Three soft leaves close the jet outlet of a pool cleaner like a valve: the pump's own jet (2 m/s, about 2 kPa) blows them outward, and when the opposite pump runs, suction pulls them shut. Design the upper one. From the pump's axis, with y up, the outlet is a trapezoid with an arched top: its floor is at y = −21, 74 mm wide, its sides lean in by 18°, and its crown is at y = 30. The arch rises 4.5 mm, and the corners at its ends are rounded to 12 mm. The leaves meet along lines that rise from the axis at 33° to either side. Behind them lies a flat plate with a 40 mm opening, crossed by rings and vanes that leave gaps of 5.4 mm. The plate is 2.4 mm thick at two 2.2 mm holes, at x = ±9, y = 25, which may hold the leaf. It should open to 80°, in water with sand and chlorine. 60,000 a year.

With no hinge pin there is nothing for sand to jam, so the leaf is silicone and bends by itself. It is pressed, because its pegs are part of it.

It fills its third of the outlet with 0.15 mm of play to the rim and half of a 1 mm slit toward each neighbour, so that the leaves never catch on one another. It is 2.5 mm thick at the rim. Inside a border about 5 mm wide along the rim, the outer face is sunk by 1.1 mm. The 1.4 mm that remains still spans 5.4 mm gaps under suction. A groove crosses the outer face from side to side, from y = 15 to y = 22, and leaves 0.5 mm for the fold. Without it the leaf does not open to 80°: just below the pegs the border crosses the fold at its full 2.5 mm on both sides, and is stiffer than the thin part between. To hold 80° then takes about 7 N·mm, and at that angle the jet gives only about 0.3 N·mm (twice 2 kPa × sin² 10° on 320 mm², 8 mm from the fold), so the leaf stops near 60°. With the groove, 80° takes about 0.2 N·mm (silicone of 1.7 MPa, 47 mm wide, bent over 7 mm); 0.6 mm would take all that the jet gives. Over a 5.4 mm gap, even 2 kPa of suction sags the 0.5 mm by only about 0.2 mm.

Two pegs of 2.2 mm pass through the plate and end in barbs of 3.2 mm. A thin tail on each goes through the hole first, so that the barb can be pulled in from behind and not pushed. The leaf therefore fits without screws or glue, and a torn one can be changed. The barbs strip out of the mould.

CAD program (CadQuery, mm):

```python
"""Top leaf."""

import math
import cadquery as cq

DRAFT = 1
RIB_DRAFT = 0.6
OUTLET_FLOOR, OUTLET_TOP, OUTLET_HALF, OUTLET_LEAN = 95, 146, 37, 18  # the trapezoid of both jet outlets
OUTLET_LOW_R, OUTLET_HIGH_R, OUTLET_ARCH = 8, 12, 4.5
AXIS_Z = 116
LEAF_PLAY = 0.15
LEAF_T = 2.5
LEAF_BORDER = 6
LEAF_SINK = 1.1
FOLD_Y, FOLD_T, FOLD_R = (15, 22), 0.5, 0.5  # the groove that the leaf folds in: from y to y, what it leaves, its corners
SLIT = 1
SLIT_ANGLE = 33
PEG_D = 2.2
PEG_BARB = 3.2
PEG_TAIL = 1.6
PEG_TAIL_L = 8.5
PLATE_T = 2.7
TOP_PEGS = [(-9, 25), (9, 25)]


def lean(height, angle=DRAFT):
    return abs(height) * math.tan(math.radians(angle))


def down(z):
    return cq.Plane(origin=(0, 0, z), xDir=(-1, 0, 0), normal=(0, 0, -1))


def turned(profile):
    """A body of revolution about z, from (radius, z) corners."""
    return cq.Workplane("XZ").polyline(profile).close().revolve(360, (0, 0), (0, 1))


def peg(length):
    """A peg of a rubber flap, down from z = 0 through a wall of that thickness. Its tail passes freely and stands 4 beyond the wall before the barb enters; the barb is pulled through by it."""
    tip = -length - PEG_TAIL_L
    return turned([(0, 0.3), (PEG_D / 2, 0.3), (PEG_D / 2, -length), (PEG_BARB / 2, -length), (PEG_BARB / 2, -length - 0.5), (PEG_TAIL / 2, -length - 2.2), (PEG_TAIL / 2 - 0.1, tip), (0, tip)])


def outlet(grow=0):
    """The jet outlet about the pump's axis: X across, Y up."""
    low, high = OUTLET_FLOOR - AXIS_Z - grow, OUTLET_TOP - AXIS_Z + grow
    half = lambda h: OUTLET_HALF + grow / math.cos(math.radians(OUTLET_LEAN)) - (h + AXIS_Z - OUTLET_FLOOR) * lean(1, OUTLET_LEAN)
    shoulder = high - OUTLET_ARCH
    return (
        cq.Sketch()
        .segment((-half(shoulder), shoulder), (-half(low), low))
        .segment((half(low), low))
        .segment((half(shoulder), shoulder))
        .arc((half(shoulder), shoulder), (0, high), (-half(shoulder), shoulder))
        .assemble()
        .vertices("<Y")
        .fillet(OUTLET_LOW_R + grow)
        .reset()
        .vertices(">Y")
        .fillet(OUTLET_HIGH_R + grow)
        .reset()
    )


first = SLIT_ANGLE
last = 180 - SLIT_ANGLE
pegs = TOP_PEGS

ray = lambda angle: (80 * math.cos(math.radians(angle)), 80 * math.sin(math.radians(angle)))

rubber = cq.Workplane("XY").placeSketch(outlet(-LEAF_PLAY)).extrude(LEAF_T)
sink = cq.Workplane(down(LEAF_T)).placeSketch(outlet(-LEAF_BORDER + 1)).extrude(LEAF_SINK, taper=55)

# it cuts the border too, which would keep the leaf from folding
groove = (
    cq.Workplane("YZ")
    .polyline([(FOLD_Y[0], FOLD_T), (FOLD_Y[1], FOLD_T), (FOLD_Y[1], LEAF_T + 1), (FOLD_Y[0], LEAF_T + 1)])
    .close()
    .extrude(OUTLET_HALF, both=True)
    .edges("|X and <Z")
    .fillet(FOLD_R)
)

sector = (
    cq.Workplane("XY")
    .polyline([(0, 0), ray(first), ray((first + last) / 2), ray(last)])
    .close()
    .offset2D(-SLIT / 2, "intersection")
    .extrude(LEAF_T)
)

rubber = rubber.cut(sink).cut(groove).intersect(sector)
for x, y in pegs:
    rubber = rubber.union(peg(PLATE_T - lean(y, RIB_DRAFT)).translate((x, y, 0)))

result = rubber
```
